Two angular contact bearings, 12 × 32 × 10 mm, carry a gear pinion back to back in one 32 mm bore. Their facing sides are 72.7 mm apart. This part keeps the outer rings at that distance, while a nut on the shaft draws the inner rings together. A threaded ring in the housing clamps both outer rings and this part against a shoulder at the bore's far end.

The shaft between them is 12 mm thick and turns at up to 4,600 rpm; shaft and inner rings must run free. The housing is aluminium and the shaft steel, and both may warm by 50 K. The pinion's thrust reaches 2.1 kN either way. Everything runs in oil. Two thousand sets are built each year.

If shoulders in the aluminium held the rings apart, 50 K would push them 72.7 × 11 × 10⁻⁶ × 50 = 0.04 mm further than the shaft grows. That would upset a preload set with shims. A steel tube grows with the shaft, so this one is C45.

The housing still outgrows the clamped stack, by (72.7 + 2 × 10) × 11 × 10⁻⁶ × 50 = 0.05 mm. A threaded ring right against the bearing then lets go, and the pinion can shift by up to that much when its thrust reverses. So the threaded ring's designer is asked for a disc spring between that ring and the nearer bearing, touching the bearing's outer ring only. It must press with 3 kN cold, and with at least 2.5 kN once it has opened by 0.05 mm, which still exceeds the thrust. The usual 31.5 mm disc spring has a 16.3 mm hole and would rub on the 18 mm shim that turns with the shaft, so this one must be made to order with a 20 mm hole, 1.75 mm thick and 2.25 mm high. Pressed by 0.34 mm it gives 3.0 kN, and by 0.29 mm 2.6 kN. The threaded ring's bore must shrink from 25 to 18 mm, so that the spring's inner edge bears on the flat face and not on the chamfer; that still leaves 1 mm round the shaft's 16 mm sleeve. The ring's plain end must shrink from 8 to 6 mm in length, which makes room for the pressed spring's 1.9 mm. The model still lacks the spring and both changes to the ring, and they must be in before any set is built. The spring lies outside the two bearings, so this tube keeps the length of the gap between them.

It is 72.7 mm long and 31.8 mm outside, which slides into the 32 mm bore by hand. The 26 mm bore bears on the outer rings only and leaves 7 mm round the shaft. The wall's 263 mm² carry the thrust and the spring's 3 kN, which makes (2,100 + 3,000) / 263 = 19 MPa, so the steel needs no hardening.

What counts is that both ends are square and parallel, and turning from tube gives that. Oil protects the surface, so it stays bare.

CAD program (OpenSCAD, mm):

```openscad
// J5 spacer tube.

$fn = 96;

SHIM = 0.3;  // nominal; the fitter chooses 0.1 to 0.5
edge = 0.4;
SMALL_shoulder = 4;
HUB_L = 8;
TEETH_L = 8;
GEAR_L = HUB_L + TEETH_L;
MOTOR_WALL = 12;  // plates and walls that carry a small motor
JOINT_X = 460;  // forearm to wrist
FRONT_WALL_X = JOINT_X - MOTOR_WALL;
THRUST_BEARING_od = 32;
THRUST_BEARING_width = 10;
SLEEVE_width = 21;
SLEEVE_X = FRONT_WALL_X + SMALL_shoulder + HUB_L + GEAR_L;
THRUST_X = [SLEEVE_X + SLEEVE_width + SHIM, 580];

outside = THRUST_BEARING_od - 0.2;
inside = 26;
length = THRUST_X[1] - THRUST_X[0] - THRUST_BEARING_width;

// A round tube along z from 0, every corner chamfered.
module turned(outside, inside, length, edge) {
    ro = outside / 2;
    ri = inside / 2;
    rotate_extrude()
        polygon([
            [ri + edge, 0],
            [ro - edge, 0],
            [ro, edge],
            [ro, length - edge],
            [ro - edge, length],
            [ri + edge, length],
            [ri, length - edge],
            [ri, edge]
        ]);
}

turned(outside, inside, length, edge);
```
